Design the inboard half of a toy robot's left thigh. The datum is the hip axis at the seam where both halves meet.

- Hip crank: an 8 mm square standing on a corner, edges rounded to 2 mm, crosses the seam and turns with the thigh, 15 degrees each way.
- Pelvis: its side is 10 mm inboard, down to 13.5 mm below the axis. From there its underside runs inboard.
- Knee: 46 mm below, 6 mm behind. The boot's journal is 7.85 mm across at 12 mm inboard; the boot's disc starts at 12.55 mm. In front, the boot's collar ends about 44.5 mm below the hip axis and swings up inside the thigh.
- Rear link: 5 mm thick, centred on the seam. It enters at the back above 9.5 mm below the axis, and leaves below 28 mm. Its upper eye turns on a peg that reaches out from the pelvis through this half, 13.5 mm behind the axis and 9 mm thick at the pelvis.
- Motor plug: 6.2 mm passage from the pelvis, 8.5 mm behind, 8.2 mm below.
- Outer half: a 2.6 mm screw, 4 mm ahead and 22 mm below, with a socket 5.4 mm wide and 1 mm deep.

A 30 N side load on the foot makes 4.2 N m at the hip. 100,000 a year.

The pelvis decides the outline. Beside it the half can be only about 9.5 mm thick; below it, the thigh swells to 19 mm. A curved ledge joins the two.

The half is an ABS shell with 1.2 mm walls, injection moulded and drawn along the pivots, so that bearings, square and windows all open the same way. The crank's square goes through a 13 mm post with 0.1 mm of clearance. This post, not the thin wall, passes the hip's 4.2 N m into the crank. A raised ring round it leaves 0.3 mm to the pelvis and is the only place that rubs.

At the knee a hollow tongue reaches 12.3 mm inboard. Its 8.05 mm hole runs on the boot's journal with 0.2 mm of play. Two windows at the back let the link in and out, the upper one also the pelvis's peg, and a 7 mm port takes the plug. The screw's boss is 5.2 mm across and stands 1 mm past the seam into the outer half's socket, which also locates the halves.

The model, in CadQuery:

```python
"""Left thigh inner. x = 0 is the seam, and -x is inboard; -y is ahead. z = 0 is the floor, so the hip axis lies at y = 0, z = 141.
HIP_SIDE and LEG_X count from the robot's middle."""

import math
import cadquery as cq

LEG_WALL = 1.2
DRAFT = 1.0
SKIN_DRAFT = 2.0
CORE_DRAFT = 0.6  # bosses, ribs and bores
SHUT_DRAFT = 3.0  # edges along which the halves of a mould shut on each other
CLOSE_PLAY = 0.2  # on the diameter of the legs' pivots
SCREW_PILOT, SCREW_PILOT_DEPTH, SCREW_BOSS, SCREW_TUBE = 2.1, 20, 5.2, 7.6
SPIGOT = 1  # a boss enters the other half's tube so far, which locates the halves
HIP_Z, HIP_SIDE = 141, 29
LEG_X = 39  # the seam of thigh and knee
KNEE_Y, KNEE_Z = 6, 95
HIP_JOURNAL, HIP_SQUARE, HIP_SQUARE_CORNER = 10, 8, 2
HIP_END = 7.5  # the crank's end, from the thigh's seam
# place along z, half width, top, fullness
THIGH = ((95, 15, 15.2, 2.9), (99.3, 16.3, 16.2, 2.9), (104.5, 17.5, 17.3, 2.9), (110, 18.2, 18.3, 2.8), (117, 18.3, 19, 2.8), (119.8, 18.2, 18.2, 2.8), (121.8, 18.1, 15.2, 2.9), (123.6, 17.9, 11.6, 3.1),
         (126, 17.6, 9.8, 3.3), (129, 17, 9.5, 3.4), (139, 14.5, 9.5, 3.4), (146, 10.5, 9.2, 3.2), (150, 5.6, 6.6, 2.8), (151.2, 2, 3.2, 2.5))
THIGH_FLAT = HIP_SIDE + 0.3 - LEG_X
THIGH_SCOOP = (123, 17, 5)  # the ledge under the pelvis curves up to front and back: its level, how far up and down that reaches, and the rise at the ends
THIGH_HEM = ((-4.2, 99.1), (1.5, 103.8, 3), (11, 103.8, 6), (26, 100))  # level in front, where the boot's collar swings up inside it, and arched over the knee discs
TONGUE_R, TONGUE_HALF = 7.5, 12.3
THIGH_SCREW = (-4, 119)  # y, z
LINK_WINDOWS = (((7.8, 131.5), (25, 131.5), (25, 155), (7.8, 155)), ((10.5, 91.5), (25, 91.5), (25, 113), (10.5, 113)))
WIRE_PORT, WIRE_PORT_D = (8.5, 132.8), 6.2  # a motor's plug goes through it
LINK_T = 5


def running(lengths):
    """Running totals, from 0."""
    run = [0]
    for length in lengths:
        run.append(run[-1] + length)
    return run


def spacing(rows):
    """The distances from row to row along the surface."""
    return [math.hypot(b[0] - a[0], max(abs(b[1] - a[1]), abs(b[2] - a[2]))) for a, b in zip(rows, rows[1:])]


def steady(rows, count=160):
    """Closely spaced rows on curves that pass through the given ones and never overshoot them."""
    steps = spacing(rows)
    rates = [[(v - u) / h for u, v in zip(a, b)] for a, b, h in zip(rows, rows[1:], steps)]
    slopes = [rates[0], *([2 * p * q / (p + q) if p * q > 0 else 0 for p, q in zip(a, b)] for a, b in zip(rates, rates[1:])), rates[-1]]
    run, out = running(steps), []
    for i in range(count + 1):
        s = run[-1] * i / count
        k = min(sum(place <= s for place in run), len(steps)) - 1
        t, h = (s - run[k]) / steps[k], steps[k]
        out.append([(1 + 2 * t) * (1 - t) ** 2 * a + t * (1 - t) ** 2 * h * p + t * t * (3 - 2 * t) * b + t * t * (t - 1) * h * q for a, b, p, q in zip(rows[k], rows[k + 1], slopes[k], slopes[k + 1])])
    return out


def between(table, at):
    """The row of a table at a value of its first column; the end rows hold beyond its ends."""
    k = min(max(sum(row[0] <= at for row in table), 1), len(table) - 1)
    a, b = table[k - 1], table[k]
    t = min(max((at - a[0]) / (b[0] - a[0]), 0), 1)
    return [u + t * (v - u) for u, v in zip(a, b)]


def inset_rows(rows, inset):
    """The rows of the surface that lies inset below the given one."""
    fine, out = steady(rows), []
    first, last = fine[0][0], fine[-1][0]
    for row in fine:
        at = first + inset + (row[0] - first) * (1 - 2 * inset / (last - first))
        ball = [(between(fine, at + inset * math.sin(k * math.pi / 20)), inset * math.cos(k * math.pi / 20)) for k in range(-9, 10)]
        half, top = (min(r[i] - off for r, off in ball) for i in (1, 2))
        if min(half, top) > 1:
            out.append([at, half, top, between(fine, at)[3]])
    return out


def arch(row, slope, skirt, count=16):
    """Points across one row, from one side of the seam over the top to the other, and a skirt beyond the seam."""
    _, half, top, n = row
    lean = min(slope * top, 0.5 * half)
    quarter = [(abs(math.cos(k * math.pi / 120)) ** (2 / n), math.sin(k * math.pi / 120) ** (2 / n)) for k in range(61)]
    side = [(half + lean * skirt / top, -skirt), *(((half - lean * r) * c, top * r) for c, r in quarter)]
    line = [(-u, h) for u, h in side] + side[-2::-1]
    table = [(s, *p) for s, p in zip(running(map(math.dist, line, line[1:])), line)]
    ways = [[(q - p) / skirt * table[-1][0] / count for p, q in zip(a, b)] for a, b in (line[:2], line[-2:])]
    return [between(table, table[-1][0] * k / count)[1:] for k in range(count + 1)], ways


def scoop_rise(z, y, height):
    level, reach, rise = THIGH_SCOOP
    return rise * max(1 - ((z - level) / reach) ** 2, 0) ** 2 * abs(y / 16) ** 3 * math.tanh(max(height, 0) / 6) ** 2


def thigh_skin(inset=0.0, step=1.7):
    """Half a sculpted body, lofted through the rows of THIGH.
    It has draft for the pull, and runs on past its seam, where the piece is trimmed."""
    fine = inset_rows(THIGH, inset) if inset else steady(THIGH)
    run = running(spacing(fine))
    table, count = [(s, *row) for s, row in zip(run, fine)], max(round(run[-1] / step), 12)
    even = [between(table, run[-1] * k / count)[1:] for k in range(count + 1)]
    draft, wires = math.tan(math.radians(SKIN_DRAFT)), []
    for k, row in enumerate(even):
        a, b = even[max(k - 1, 0)], even[min(k + 1, count)]
        steep = min(math.hypot(1, abs(b[1] - a[1]) / (b[0] - a[0])), 2.5)
        points, ways = arch(row, draft * steep, 1.5 + 0.3 * inset)
        tilt = draft / 2 * (1 - 2 * k / count)
        points = [cq.Vector(-h, u, row[0] + scoop_rise(row[0], u, h) + tilt * h) for u, h in points]
        tangents = [cq.Vector(-h, u, tilt * h) for u, h in ways]
        curve = cq.Edge.makeSpline(points, tangents=tangents, parameters=[float(i) for i in range(len(points))], scale=False)
        wires.append(cq.Wire.assembleEdges([curve, cq.Edge.makeLine(points[-1], points[0])]))
    return cq.Solid.makeLoft(wires)


def contour(points, x, grow=0.0):
    """The edges of a closed outline through corners (y, z) or (y, z, radius), grown outward all round."""
    corners, edges = [cq.Vector(p[0], p[1], 0) for p in points], []
    hand = math.copysign(1, sum(a.cross(b).z for a, b in zip(corners, corners[1:] + corners[:1])))
    stations = []
    for k, (here, point) in enumerate(zip(corners, points)):
        before, after = here - corners[k - 1], corners[(k + 1) % len(corners)] - here
        come, go = before.normalized(), after.normalized()
        out_in, out_go = (cq.Vector(w.y, -w.x, 0) * hand for w in (come, go))
        tip = here + (out_in + out_go) * (grow / (1 + out_in.dot(out_go)))
        turn = math.atan2(come.cross(go).z, come.dot(go))
        if len(point) < 3 or abs(turn) < 0.02:
            stations.append([tip])
            continue
        half, convex = math.tan(abs(turn) / 2), math.copysign(1, turn * hand)
        r = max(min(point[2], 0.47 * min(before.Length, after.Length) / half) + grow * convex, 0.1)
        stations.append([tip - come * (r * half), tip + (go - come).normalized() * (r * (math.hypot(1, half) - 1)), tip + go * (r * half)])
    stations = [[cq.Vector(x, p.x, p.y) for p in station] for station in stations]
    for station, following in zip(stations, stations[1:] + stations[:1]):
        if len(station) == 3:
            edges.append(cq.Edge.makeThreePointArc(*station))
        edges.append(cq.Edge.makeLine(station[-1], following[0]))
    return edges


def prism(points, start, end, draft=DRAFT, grow=0.0):
    """An outline drawn out along x; it narrows from start to end by the draft."""
    foot = contour(points, start, grow)
    top = contour(points, end, grow - abs(end - start) * math.tan(math.radians(draft)))
    faces = [cq.Face.makeFromWires(cq.Wire.assembleEdges(rim)) for rim in (foot, top)]
    for a, b in zip(foot, top):
        if a.geomType() == "LINE":
            corners = [a.startPoint(), a.endPoint(), b.endPoint(), b.startPoint()]
            faces.append(cq.Face.makeFromWires(cq.Wire.makePolygon(corners, close=True)))
        else:
            faces.append(cq.Face.makeRuledSurface(a, b))
    return cq.Solid.makeSolid(cq.Shell.makeShell(faces))


def oblong(u0, u1, v0, v1):
    return [(u0, v0), (u1, v0), (u1, v1), (u0, v1)]


def post(y, z, start, end, d, draft=0.0):
    """A round post or hole along x, d across at its start; it widens toward its end by the draft."""
    at, way, length = cq.Vector(start, y, z), cq.Vector(math.copysign(1, end - start), 0, 0), abs(end - start)
    if draft:
        return cq.Solid.makeCone(d / 2, d / 2 + length * math.tan(math.radians(draft)), length, at, way)
    return cq.Solid.makeCylinder(d / 2, length, at, way)


def screw_boss(y, z, reach=45):
    """The boss that takes a screw's thread."""
    boss = cq.Workplane(obj=post(y, z, SPIGOT, -reach, SCREW_BOSS, CORE_DRAFT))
    return boss.cut(post(y, z, SPIGOT, SPIGOT - SCREW_PILOT_DEPTH, SCREW_PILOT, -CORE_DRAFT))


def hip_square(play=0.0):
    """The crank's square, which stands on a corner and goes through both halves of the thigh."""
    reach, r = (HIP_SQUARE + play) / math.sqrt(2), HIP_SQUARE_CORNER
    corners = [(reach, HIP_Z, r), (0, HIP_Z + reach, r), (-reach, HIP_Z, r), (0, HIP_Z - reach, r)]
    return prism(corners, THIGH_FLAT - play, HIP_END, CORE_DRAFT)


def thigh_body(inset=0.0):
    """In front of the knee's tongue the room is open below."""
    tongue_top = 105.5 + 2.2 * inset
    tongue = [(KNEE_Y - TONGUE_R, tongue_top), (KNEE_Y - TONGUE_R, KNEE_Z - TONGUE_R, TONGUE_R), (KNEE_Y + TONGUE_R, KNEE_Z - TONGUE_R, TONGUE_R), (KNEE_Y + TONGUE_R, tongue_top)]
    (y, z), *rest = THIGH_HEM
    hem = ((-26, z - 3.2), (y + 1.2 + inset, z - 3.2), (y + 1.2 + inset, z + 2)) if inset else ((-26, z), (y, z))
    return (
        cq.Workplane(obj=thigh_skin(inset))
        .cut(prism([*hem, *rest, (26, 85), (-26, 85)], 3, -22, -SHUT_DRAFT, inset))
        .union(prism(tongue, 0.7 + inset, inset - TONGUE_HALF, grow=-inset * 1.05))
    )


def thigh_openings():
    """What opens at the seam: the rear link's two windows, and the way for the motor's leads."""
    upper, lower = LINK_WINDOWS
    leads = oblong(KNEE_Y - 9, KNEE_Y - 2, 84, KNEE_Z - 1)
    windows = ((upper, THIGH_FLAT - 1), (lower, -(LINK_T / 2 + 0.8)), (leads, -2.6))
    return [prism(outline, 1, end, SHUT_DRAFT, abs(end) * math.tan(math.radians(SHUT_DRAFT - DRAFT))) for outline, end in windows]


def thigh_holes():
    """Holes along the pull."""
    knee = post(KNEE_Y, KNEE_Z, -9, -14, SCREW_TUBE + 0.25 + CLOSE_PLAY)
    return [knee, hip_square(0.1), post(*WIRE_PORT, THIGH_FLAT - 1, THIGH_FLAT + 5, WIRE_PORT_D + 0.8)]


def make_left_thigh_inner():
    past = cq.Workplane("XY").box(300, 600, 800, centered=(False, True, True))  # all that lies beyond the seam
    hip = post(0, HIP_Z, 0, -25, HIP_JOURNAL + 3, CORE_DRAFT)
    screw = screw_boss(*THIGH_SCREW)
    room = thigh_body(LEG_WALL).cut(hip).cut(screw)
    shell = (
        thigh_body()
        .union(post(0, HIP_Z, THIGH_FLAT, THIGH_FLAT + 1.2, HIP_JOURNAL + 2, 20))  # runs against the pelvis
        .cut(room)
        .cut(past)
    )
    for opening in [*thigh_openings(), *thigh_holes()]:
        shell = shell.cut(opening)
    return shell.union(screw.intersect(past))  # what the boss reaches past the seam


result = make_left_thigh_inner()
```
